This piece closes a network card's full-height PCI Express slot and ties the board to the chassis (100,000 a year). In mm from its lower end, outer face and centreline, the chassis takes a strip 120.02 x 18.42 x 0.86 with a 10.19 wide tip, and a screw in a 4.42 open notch, 5.08 outside the face and 9.21 towards the board, on a top flange 19.05 x 11.43 reaching 12.38 that way. The 1.57 board's underside lies 8.07 off the centreline, with 3.2 holes at heights 23.65 and 77.55, 7.0 behind the face, for M3 x 4 screws from above (up to 37 N each from a pull on one cable); solder tails start 5.4 behind the face, 2.67 is free below the board, and two jacks, 15.8 wide and 13.2 high on the board, come through flush at heights 42.6 and 63.7, earthed by spring fingers on their tops and sides.

The hard part is holding M3 screws in 0.86 mm sheet, which gives only 1.7 turns of thread. I draw a 0.9 mm collar at each hole, so the thread is 1.76 mm deep and still inside the 2.67 mm below the board.

The piece is DC01 steel from a progressive die, nickel plated so that the jacks' fingers keep a clean earth. One flange runs under the board. Between the holes it stops 4.0 mm behind the face, short of the solder tails. Two ears, 7.6 mm wide, carry on to the screws.

The windows are 17.0 x 13.75 mm. They leave 0.6 mm beside each jack and 0.3 mm above it for the fingers to bridge, and 4.1 mm of steel between them. Their edges stay one sheet thickness from the bends, which limits their distortion in bending.

A folded rib, 2.6 mm deep, stiffens the opposite edge. Reliefs 1.5 mm wide at the ends of the rib and ear bends keep the sheet from tearing.

CAD program (CadQuery, mm):

```python
"""Bracket. x runs downwards: a height over the lower end is 14.3 - x. y = 0 on the outer face and grows inwards;
z = 0 on the centreline, with the board on the minus side. Only SCREW_Y and FACE_Y count from the card's own datum, 1.9 behind the face."""

import cadquery as cq

BOARD_T = 1.57
SCREW_X = (-9.35, -63.25)
SCREW_Y = 5.1
JACK_X, FACE_Y = (-49.4, -28.3), -1.9                      # ports A and B, flush with the bracket
SHEET, BEND_R, CORNER_R = 0.86, 0.45, 0.5
BRACKET_L, BRACKET_W, BRACKET_Z = 120.02, 18.42, 6.5       # its middle lies 6.5 over the board
TIP_X, TIP_W, TIP_R, NECK_X = 14.3, 10.19, 1.9, 7.2
HOLE_X, HOLE_D = 1.85, 4.42
JOG_X, JOG, FLANGE_W, FLANGE_DEPTH = -102.3, 2.54, 19.05, 11.43   # the flange's depths count from the outer face
NOTCH_W, NOTCH_DEPTH = 4.42, 5.08                          # PCIe CEM: 6-32 or M3 chassis screw, 64.13 from the key
SLOT_Z, SLOT_W, SLOT_DEPTH = -3.4, 3.05, 5.0
WINDOW_W, WINDOW_H, WINDOW_Z = 17.0, 13.75, 0.13           # one thickness from the bends
RIB, RIB_DEPTH = (-87.1, -10.2), 2.6
RELIEF_W, RELIEF_PAST = 1.5, 0.2
EAR_W, EAR_R, WEB_DEPTH = 7.6, 2.0, 4.0                    # ears under the board
THREAD = 3.0
COLLAR_H = 0.9
BEND_OUT = BEND_R + SHEET
TOP_X = TIP_X - BRACKET_L
EAR_Z = -BRACKET_Z - BOARD_T                               # the face that the board lies on
EAR_HOLE = SCREW_Y - FACE_Y
EARS = (SCREW_X[1] - EAR_W / 2, SCREW_X[0] + EAR_W / 2)
FLANGE_ROOT, RIB_ROOT, EAR_ROOT = TOP_X + BEND_OUT, BRACKET_W / 2 - BEND_OUT, EAR_Z + BEND_R
FLANGE_TOP = BRACKET_W / 2 - JOG
FLANGE_TOE = FLANGE_TOP - FLANGE_W


def rounded(corners):
    """A face from corners (u, v, radius)."""
    points = [c[:2] for c in corners]
    sketch = cq.Sketch().polygon(points + points[:1])
    for u, v, r in corners:
        if r:
            sketch = sketch.vertices(cq.selectors.NearestToPointSelector((u, v, 0))).fillet(r).reset()
    return sketch


def bracket_edge(side, span, root, jog_z):
    """One long edge of the face as corners (z, x, radius): from the tip to a flange, and from it to the top."""
    edge, floor, r = side * BRACKET_W / 2, root - side * RELIEF_PAST, RELIEF_W / 2 - 0.05
    near, far = span[1] + RELIEF_W, span[0] - RELIEF_W
    return ([(side * TIP_W / 2, TIP_X, TIP_R), (side * TIP_W / 2, NECK_X, CORNER_R),
             (edge, NECK_X - (BRACKET_W - TIP_W) / 2, CORNER_R), (edge, near, CORNER_R), (floor, near, r), (floor, span[1], RELIEF_PAST / 2)],
            [(floor, span[0], RELIEF_PAST / 2), (floor, far, r), (edge, far, CORNER_R),
             (edge, JOG_X + FLANGE_W + JOG - BRACKET_W, CORNER_R), (jog_z, JOG_X, CORNER_R)])


RIB_EDGE = bracket_edge(1, RIB, RIB_ROOT, FLANGE_TOP)
EAR_EDGE = bracket_edge(-1, EARS, EAR_ROOT, FLANGE_TOE)
RIB_CORNERS = [(RIB[1], RIB_DEPTH, CORNER_R), (RIB[0], RIB_DEPTH, CORNER_R)]
EAR_CORNERS = [(EARS[1], EAR_HOLE + EAR_W / 2, EAR_R), (EARS[1] - EAR_W, EAR_HOLE + EAR_W / 2, EAR_R),
               (EARS[1] - EAR_W, WEB_DEPTH, 1), (EARS[0] + EAR_W, WEB_DEPTH, 1),
               (EARS[0] + EAR_W, EAR_HOLE + EAR_W / 2, EAR_R), (EARS[0], EAR_HOLE + EAR_W / 2, EAR_R)]
NOTCH_TOP = (NOTCH_W - BRACKET_W) / 2
FLANGE_CORNERS = [(FLANGE_TOP, FLANGE_DEPTH, 1), (SLOT_Z + SLOT_W / 2, FLANGE_DEPTH, CORNER_R),
                  (SLOT_Z + SLOT_W / 2, FLANGE_DEPTH - SLOT_DEPTH, 1), (SLOT_Z - SLOT_W / 2, FLANGE_DEPTH - SLOT_DEPTH, 1),
                  (SLOT_Z - SLOT_W / 2, FLANGE_DEPTH, CORNER_R), (FLANGE_TOE, FLANGE_DEPTH, 1.2),
                  (FLANGE_TOE, NOTCH_DEPTH + NOTCH_W / 2, 1), (NOTCH_TOP, NOTCH_DEPTH + NOTCH_W / 2, 2.2),
                  (NOTCH_TOP, NOTCH_DEPTH - NOTCH_W / 2, 2.2), (FLANGE_TOE, NOTCH_DEPTH - NOTCH_W / 2, CORNER_R)]

upper = [*RIB_EDGE[0], (RIB_ROOT, RIB[1], 0), (RIB_ROOT, RIB[0], 0), *RIB_EDGE[1], (FLANGE_TOP, FLANGE_ROOT, 0)]
lower = [*EAR_EDGE[0], (EAR_ROOT, EARS[1], 0), (EAR_ROOT, EARS[0], 0), *EAR_EDGE[1], (FLANGE_TOE, FLANGE_ROOT, 0)]
hole = cq.Workplane("ZX").center(0, HOLE_X).circle(HOLE_D / 2).extrude(SHEET)
windows = (
    cq.Workplane("ZX")
    .pushPoints([(WINDOW_Z, x) for x in JACK_X])
    .rect(WINDOW_H, WINDOW_W)
    .extrude(SHEET)
    .edges("|Y")
    .fillet(CORNER_R)
)
bracket = cq.Workplane("ZX").placeSketch(rounded(upper + lower[::-1])).extrude(SHEET).cut(hole).cut(windows)

# bends: quarter rings
for plane, offset, centre, quarter, length in (
        ("YZ", RIB[0], (BEND_OUT, RIB_ROOT), (-BEND_OUT, BEND_OUT), RIB[1] - RIB[0]),
        ("YZ", EARS[0], (BEND_OUT, EAR_ROOT), (-BEND_OUT, -BEND_OUT), EARS[1] - EARS[0]),
        ("XY", FLANGE_TOE, (FLANGE_ROOT, -BEND_R), (-BEND_OUT, BEND_OUT), FLANGE_W)):
    axis = cq.Workplane(plane).workplane(offset=offset).center(*centre)
    ring = axis.circle(BEND_OUT).circle(BEND_R).extrude(length)
    corner = axis.rect(*quarter, centered=False).extrude(length)
    bracket = bracket.union(ring.intersect(corner))

# stiffening rib, ears and screw flange
for plane, (start, end), root, corners in (
        (cq.Plane((0, 0, BRACKET_W / 2 - SHEET), (1, 0, 0), (0, 0, 1)), RIB, BEND_OUT, RIB_CORNERS),
        (cq.Plane((0, 0, EAR_Z - SHEET), (1, 0, 0), (0, 0, 1)), EARS, BEND_OUT, EAR_CORNERS),
        (cq.Plane((TOP_X, 0, 0), (0, 0, 1), (1, 0, 0)), (FLANGE_TOE, FLANGE_TOP), BEND_R, FLANGE_CORNERS)):
    profile = rounded([(end, root, 0), *corners, (start, root, 0)])
    bracket = bracket.union(cq.Workplane(plane).placeSketch(profile).extrude(SHEET))

screws = cq.Workplane("XY", origin=(0, 0, EAR_Z - SHEET - COLLAR_H)).pushPoints([(x, EAR_HOLE) for x in SCREW_X])
collars = screws.circle((THREAD + SHEET) / 2).extrude(COLLAR_H)
threads = screws.circle(THREAD / 2).extrude(COLLAR_H + SHEET)

result = bracket.union(collars).cut(threads)
```
